The main brush of a floor sweeper is two half shells, 400 mm long, clamped round a shaft. Design that shaft.

Datum: middle of the brush, positive to the left.

- Brush: bore 15 mm, bound by two M4 screws across the shaft at ±160 mm, which also carry the torque.
- Bearings: two of 12 × 28 × 8 mm, inner faces at ±206 mm, pressed on.
- Belt pulley: bore 12 mm, belt middle at +224.5 mm, held by one M4 set screw at that place.
- A guard's inner face stands at +231.5 mm.
- Torque 0.85 N m, peak 1.4, at 625 rpm. Litter pushes up with at most 50 N.
- Damp dust; the surface stays bare.

Bare metal in damp dust calls for stainless. Grade 303 turns freely, and bright bar already has the 15 mm the brush needs, so only the ends are turned. With 50 N at mid-span the moment is 50 × 420 / 4 = 5,250 N mm, which gives 16 MPa.

Each end steps down to 12 mm at 206 mm, and the shoulder locates the bearing. The bearing seats are 12.01 mm for a light press. Beyond the left bearing the shaft drops to 11.98 mm, so the pulley slides on by hand. The left end stops at 230.5 mm, 1 mm short of the guard.

A flat 0.8 mm deep and 12 mm long, centred on the belt, takes the set screw. Two 4.2 mm cross holes at ±160 mm pass the brush screws.

The part in CadQuery (millimetres):

```python
"""Roller shaft. z runs from right to left."""

import cadquery as cq

SHAFT_D, SHAFT_LEFT, SHAFT_RIGHT = 15, 230.5, -215
BEARING_BORE = 12
BEARING_Y = 206
ROLLER_SCREWS_Y = (-160, 160)
CROSS_HOLE = 4.2
BELT_Y = 224.5

SHAFT_SHOULDER = BEARING_Y
SHAFT_FLAT, SEAT_R, PULLEY_SEAT_R = 0.8, (BEARING_BORE + 0.01) / 2, (BEARING_BORE - 0.02) / 2  # k5 under the bearings
SHAFT_OUTLINE = [(0, SHAFT_RIGHT), (SEAT_R - 0.5, SHAFT_RIGHT), (SEAT_R, SHAFT_RIGHT + 0.5), (SEAT_R, -SHAFT_SHOULDER), (SHAFT_D / 2, -SHAFT_SHOULDER),
                 (SHAFT_D / 2, SHAFT_SHOULDER), (SEAT_R, SHAFT_SHOULDER), (SEAT_R, -SHAFT_RIGHT), (PULLEY_SEAT_R, 1 - SHAFT_RIGHT),
                 (PULLEY_SEAT_R, SHAFT_LEFT - 0.5), (SEAT_R - 0.5, SHAFT_LEFT), (0, SHAFT_LEFT)]

shaft = cq.Workplane("XZ").polyline(SHAFT_OUTLINE).close().revolve(360, (0, 0), (0, 1))

flat_length = 2 * (SHAFT_LEFT - BELT_Y)
flat = (
    cq.Workplane("XY", origin=(SEAT_R - SHAFT_FLAT, 0, SHAFT_LEFT - flat_length))
    .box(2, SHAFT_D, flat_length, centered=(False, True, False))
)

cross_holes = (
    cq.Workplane("YZ")
    .pushPoints([(0, y) for y in ROLLER_SCREWS_Y])
    .circle(CROSS_HOLE / 2)
    .extrude(SHAFT_D, both=True)
)

result = shaft.cut(flat).cut(cross_holes)
```
